A welding torch hangs on a round steel column, which has to stand upright on a floor plate. Your part joins the two.

Heights count from the plate's top, and the column's axis is the centre. The column is 24.94 mm in diameter and stands on the plate. The plate is 12.7 mm thick, with M6 threads at x ±19.5, y ±19.5 and holes for floor anchors at ±75. The knob of a slide on the column comes down to 88 mm, so stay below 85.

The torch's hose can pull sideways with 40 N at 573 mm: 40 × 0.573 = 23 N m at the plate. With the torch 200 mm out, it also twists the column by 8 N m. The column must not turn, lift or rock, yet it has to come out for transport. Indoors, with spatter and dust. 1,000 a year.

A flanged sleeve does this, and being round it can be turned in one piece. That keeps the bore square to the foot; a tube welded to a flange would warp. S235 is strong enough, and it is blackened.

The bore is 25 mm, 0.06 over the column, and 50 mm deep, twice the column's diameter, so the column can hardly rock. Two M8 set screws, 20 and 40 mm up on one side, press it against the far wall and stop it from turning or lifting. The sleeve is 40 mm outside: its 7.5 mm wall gives each screw six turns of thread.

The flange is 70 mm wide and 8 thick, with four 6.6 mm holes. When the hose pulls along x or y, the two far screws hold at 54.5 mm from the tipping edge, with 23 / (2 × 0.0545) = 211 N each, which is little for M6. Their 10 mm heads clear the sleeve by 2.6 mm, so the fillet at its root is kept to 1.2. A 1 mm chamfer leads the column in.

The model, in CadQuery:

```python
"""Column socket."""

import cadquery as cq

CLEAR = {2: 2.4, 3: 3.4, 4: 4.5, 5: 5.5, 6: 6.6, 8: 9, 12: 13.5}  # clearance holes, ISO 273
SOCKET_D = 40
SOCKET_H = 50
SOCKET_FLANGE_D = 70
SOCKET_FLANGE_T = 8
SOCKET_FILLET = 1.2
SOCKET_LEAD_IN = 1
SOCKET_BOLT_M = 6
SOCKET_BOLTS = [(x, y) for x in (-19.5, 19.5) for y in (-19.5, 19.5)]
SOCKET_SCREW_M = 8
SOCKET_SCREW_Z = (20, 40)
COLUMN_D = 25

r, hub, flange = COLUMN_D / 2, SOCKET_D / 2, SOCKET_FLANGE_D / 2
socket = (
    cq.Workplane("XZ")
    .moveTo(r, 0)
    .lineTo(flange, 0)
    .lineTo(flange, SOCKET_FLANGE_T)
    .lineTo(hub + SOCKET_FILLET, SOCKET_FLANGE_T)
    .tangentArcPoint((hub, SOCKET_FLANGE_T + SOCKET_FILLET), relative=False)
    .lineTo(hub, SOCKET_H)
    .lineTo(r + SOCKET_LEAD_IN, SOCKET_H)
    .lineTo(r, SOCKET_H - SOCKET_LEAD_IN)
    .close()
    .revolve(360, (0, 0, 0), (0, 1, 0))
)
bolts = cq.Workplane("XY").pushPoints(SOCKET_BOLTS).circle(CLEAR[SOCKET_BOLT_M] / 2).extrude(SOCKET_H)
screws = (
    cq.Workplane("YZ")
    .pushPoints([(0, z) for z in SOCKET_SCREW_Z])
    .circle(SOCKET_SCREW_M / 2)
    .extrude(SOCKET_D)
)

result = socket.cut(bolts).cut(screws)
```
